An industrial arm's hollow base holds wiring and is open underneath. This part shuts it against dust, swarf and coolant on the floor.

- Fits a recess whose outline has corners at (±126, ±312) and (±226, ±196), rounded by 40, less 2 mm all round.
- Bears on a ledge 24 wide, facing down at 26 above the floor, through a gasket 1.2 thick when squeezed.
- The ledge has sixteen M5 threads at (±40, ±297), (±116, ±296), (±208, ±192) and (±211, ±64).
- Nothing may touch the floor, screw heads included.
- Carries only its own weight and the gasket's pressure; comes off only for rare service.
- 400 a year.

Nothing loads this cover but its gasket, so flat mild steel is enough. It is cut by laser in one pass, holes included, and painted against coolant.

The outline follows the recess with 2 mm of play all round, which takes up the casting's tolerance. At 3 mm thick it bridges screws up to 139 apart and weighs about 6 kg, so one fitter can hold it up while starting the screws. Under a standing base there is no room for hand or key, so the plate goes on before the arm is built up. For service the whole arm, about a tonne, must first be lifted off the floor and bolted down on stands; nobody works under it while it hangs from a hoist. The sixteen holes are 5.5 for M5.

Under the gasket its lower face lies 26 − 1.2 − 3 = 21.8 above the floor. A 5 mm screw head still clears the floor by almost 17, so the holes need no countersinks.

The model, in build123d:

```python
"""Floor plate. z = 0 is its upper face, against the gasket; z points down to the floor."""

import math
from build123d import *

X, Y, Z = Vector(1, 0, 0), Vector(0, 1, 0), Vector(0, 0, 1)
BASE_ROOM = [(x, y, 40) for x, y in ((126, -312), (226, -196), (226, 196), (126, 312), (-126, 312), (-226, 196), (-226, -196), (-126, -312))]
FLOOR_SHEET = 3
FLOOR_PLAY = 4
FLOOR_SCREWS = [(sx * x, sy * y) for x, y in ((40, 297), (116, 296), (208, 192), (211, 64)) for sx in (-1, 1) for sy in (-1, 1)]
PLANES = {"x": lambda a: Plane.YZ.offset(a), "y": lambda a: Plane.XZ.offset(-a), "z": lambda a: Plane.XY.offset(a)}


def outline(points, plane=Plane.XY):
    """A closed line through (u, v) corners; a third number rounds that corner."""
    corners, turns = [plane.from_local_coords(tuple(p[:2])) for p in points], []
    for k, (p, at) in enumerate(zip(points, corners)):
        back, on = (corners[k - 1] - at).normalized(), (corners[(k + 1) % len(points)] - at).normalized()
        r, half = p[2] if len(p) > 2 else 0, math.radians(back.get_angle(on)) / 2
        turns.append([at + back * (r / math.tan(half)), at + (back + on).normalized() * (r / math.sin(half) - r), at + on * (r / math.tan(half))] if r else [at])
    edges = []
    for turn, following in zip(turns, turns[1:] + turns[:1]):
        edges += [Edge.make_three_point_arc(*turn)] if len(turn) > 1 else []
        edges.append(Edge.make_line(turn[-1], following[0]))
    return Wire(edges)


def prism(points, axis, start, end, taper=0, edge=0, inset=0):
    """An outline drawn along x (y, z), y (x, z) or z (x, y); edge rounds the rim at its end."""
    way, line = {"x": X, "y": Y, "z": Z}[axis] * math.copysign(1, end - start), outline(points, PLANES[axis](start))
    with BuildPart() as bar:
        section = Face(line.offset_2d(-inset) if inset else line)
        extrude(section if section.normal_at().dot(way) > 0 else -section, amount=abs(end - start), taper=taper)
        if edge:
            fillet(bar.faces().sort_by(Axis((0, 0, 0), way))[-1].edges(), edge)
    return bar.part


shape = BASE_ROOM
thickness = FLOOR_SHEET
screws = FLOOR_SCREWS
hole = 5.5
inset = FLOOR_PLAY
opening = None
opening_inset = 0

with BuildPart() as plate:
    add(prism(shape, "z", 0, thickness, inset=inset))
    if opening:
        add(prism(opening, "z", 0, thickness, inset=opening_inset), mode=Mode.SUBTRACT)
    with Locations([(u, v, thickness) for u, v in screws]):
        Hole(hole / 2)

result = plate.part
```
